Seal the joint between a servo motor's housing and the terminal box screwed on top of it. Dust and water jets must stay out of the box and the motor.

Positions are from the centre of the box's foot, first lengthwise, then across:
- Box foot: flat, 102.1 × 73.1 mm.
- Housing: flat under the whole foot.
- Gap: 1 mm, set by metal washers 10 mm across round the four box screws at (±37, ±27).
- Earth spacer: 10 mm across, at (24.5, 26); it must touch the bare housing.
- Winding leads: a 27 mm opening in the housing at (27.5, 0).
- Only the four screws press the joint, through a thin-walled box.
- About 100 °C.
- 3,000 a year.

With four screws and a thin box, solid rubber would need more pressure than the joint can give between the screws. Closed-cell silicone foam closes under a light load, keeps water out of its pores and stands 100 °C.

The sheet is 1.5 mm thick. The washers stop the box at 1 mm, so the foam is always squeezed by a third, however hard the screws are pulled.

It is cut flat on a steel-rule die. The outline is 102 × 73 mm, just inside the foot. Five 10 mm holes fit closely round the washers and the earth spacer, so metal meets metal there. A 27 mm hole matches the lead opening. The narrowest web, between the earth spacer and the nearest screw, is 2.5 mm.

CAD program (FreeCAD, mm):

```python
"""Box gasket."""

import math
import FreeCAD as App
import Part
from FreeCAD import Vector

FOAM_T = 1.5
LEAD_AT, LEAD_OPENING = 261, 27
BOX_AT, BOX_L, BOX_W, BOX_H, BOX_R, BOX_DRAFT = 233.5, 107, 78, 69, 4, 2
STOP_D = 10  # a washer in the sponge at each of the box's screws
BOX_SCREWS = [(i * 37, j * 27) for i in (-1, 1) for j in (-1, 1)]
EARTH_SCREW = (24.5, 26)


def lean(depth, degrees):
    return depth * math.tan(math.radians(degrees))


def box_foot_size():
    less = lean(BOX_H, BOX_DRAFT)
    return BOX_L - 2 * less, BOX_W - 2 * less, BOX_R - less


length, width, radius = [round(size) for size in box_foot_size()]
gasket = Part.makeBox(length, width, FOAM_T, Vector(-length / 2, -width / 2, 0))
gasket = gasket.makeFillet(radius, [e for e in gasket.Edges if e.BoundBox.ZLength > FOAM_T / 2])

holes = [Part.makeCylinder(STOP_D / 2, FOAM_T, Vector(x, y, 0)) for x, y in BOX_SCREWS + [EARTH_SCREW]]
holes.append(Part.makeCylinder(LEAD_OPENING / 2, FOAM_T, Vector(LEAD_AT - BOX_AT, 0, 0)))
gasket = gasket.cut(holes)

result = gasket
Part.show(result)
```
